- Keeps a 0.97 kg battery from sliding lengthwise in an instrument case. One stands at each end of the battery.
- Interfaces, from a datum on the case floor, 3 mm beyond the battery's end face: two M3 threads in the floor, 12 further out and 12 to each side of the battery's centre line.
- A foam pad, 24 wide, 20 high and 4 thick, is stuck to the face toward the battery and squeezed to 3. Its middle sits 16 above the floor.
- The battery is 61 wide and 35 high.
- Worst load: the cart lies on its side in a van, and one stop carries the whole battery, 9.5 N. Road shocks come on top.
- 10 a year.

One upright face and one screwed foot make a plain angle: 1.5 mm aluminium, laser-cut and folded once.

The upright is 26 mm high, just enough for the pad, which covers 6 to 26 mm above the floor and so stays off the bend. The width of 40 mm gives the two 3.4 mm holes, 24 mm apart, 6.3 mm of metal at each side. The foot runs 18 mm outward, away from the battery, so its screws stay within reach with the battery in place.

With the battery's weight on the pad's middle, the bend sees 9.5 N x 16 mm / 15 mm³ = 10 MPa. 5052-H32 yields near 190 MPa, which leaves ample room for shocks. A thicker sheet would gain nothing. Tumbling takes off the burrs.

The model, in build123d:

```python
"""Battery stop. An angle whose back, at y = 0, faces the battery's end"""

from build123d import *

SHEET_T = 1.5
BEND_R = 1.5
STOP_W, STOP_H, STOP_FOOT, STOP_HOLE_X, STOP_HOLE_Y = 40, 26, 18, 12, 12
CLEAR = {3: 3.4, 4: 4.5, 5: 5.5}
NEAR = (0, -1, 0)
SIDES = (-1, 1)


def channel(wide, high, t=SHEET_T, r=BEND_R):
    """The section of a sheet with two edges bent up, by its outside sizes."""
    with BuildSketch() as section:
        with Locations((0, high)):
            RectangleRounded(wide, 2 * high, r + t)
            RectangleRounded(wide - 2 * t, 2 * high - 2 * t, r, mode=Mode.SUBTRACT)
            Rectangle(2 * wide, 2 * high, align=(Align.CENTER, Align.MIN), mode=Mode.SUBTRACT)
    return section.sketch


with BuildPart() as stop:
    extrude(Plane.YZ * Pos(STOP_FOOT, 0) * channel(2 * STOP_FOOT, STOP_H), STOP_W / 2, both=True)
    split(bisect_by=Plane((0, STOP_FOOT, 0), z_dir=NEAR))
    with Locations(*[(side * STOP_HOLE_X, STOP_HOLE_Y, SHEET_T) for side in SIDES]):
        Hole(CLEAR[3] / 2)

result = stop.part
```
